The middle wheel of a mower's track runs on two 6204 bearings on a fixed 19.98 mm axle, inside a channel beam with 4 mm flanges. The part fills the space between a bearing's inner ring and the flange, one on either side of the wheel. Measured from the wheel's middle, the inner ring's face is at 19.85 mm and the flange's inner face at 38 mm. The inner ring is 28.6 mm across. The axle's fastenings draw the flanges together with about 12.5 kN, and the outer ring must stay free to turn. With four in each machine, 2,400 are needed a year. Water and mud get in.

Only the inner ring may be clamped, so the sleeve is 28 mm across, just inside that ring's edge. The bore of 20.3 mm slides over the axle.

The space is 18.15 mm and the sleeve 17.8 mm. The 0.35 mm of play lets the wheel go into the welded beam with its sleeves in place, and the flanges spring in to close it when tightened. The edges are broken by 0.8 mm, which leaves a ring face of 171 mm². Under 12.5 kN it sees 73 MPa, well within S235. I turn it from tube, part it off, face it to length and zinc-plate it against the wet.

The model, in build123d:

```python
"""Wide spacer. The origin is the sleeve's own middle, not the wheel's, and z runs along the axle."""

from functools import cache
from build123d import *

WIDE_SPACER = 17.8
SPACER_D = 28
SPACER_BORE = 20.3
SPACER_EDGE = 0.8


def rounded(corners):
    """A face with straight sides; a corner is (u, v), or (u, v, radius) where it is rounded."""
    with BuildSketch() as face:
        Polygon(*[c[:2] for c in corners], align=None)
        for u, v, radius in (c for c in corners if len(c) == 3):
            fillet(face.vertices().sort_by_distance((u, v, 0))[0], radius)
    return face.sketch


def turned(corners):
    """The half section (radius, z) of a round piece, for revolving about z."""
    return Plane.XZ * rounded(corners)


def sleeve(d, bore, z0, z1, edge=0.4):
    """The half section of a ring with its four edges broken."""
    a, b = bore / 2, d / 2
    return turned([(a + edge, z0), (b - edge, z0), (b, z0 + edge), (b, z1 - edge), (b - edge, z1), (a + edge, z1), (a, z1 - edge), (a, z0 + edge)])


def spacer(d, bore, length, edge=0.3):
    with BuildPart() as ring:
        revolve(sleeve(d, bore, -length / 2, length / 2, edge), Axis.Z)
    return ring.part


@cache
def make_wide_spacer():
    return spacer(SPACER_D, SPACER_BORE, WIDE_SPACER, SPACER_EDGE)


result = make_wide_spacer()
```
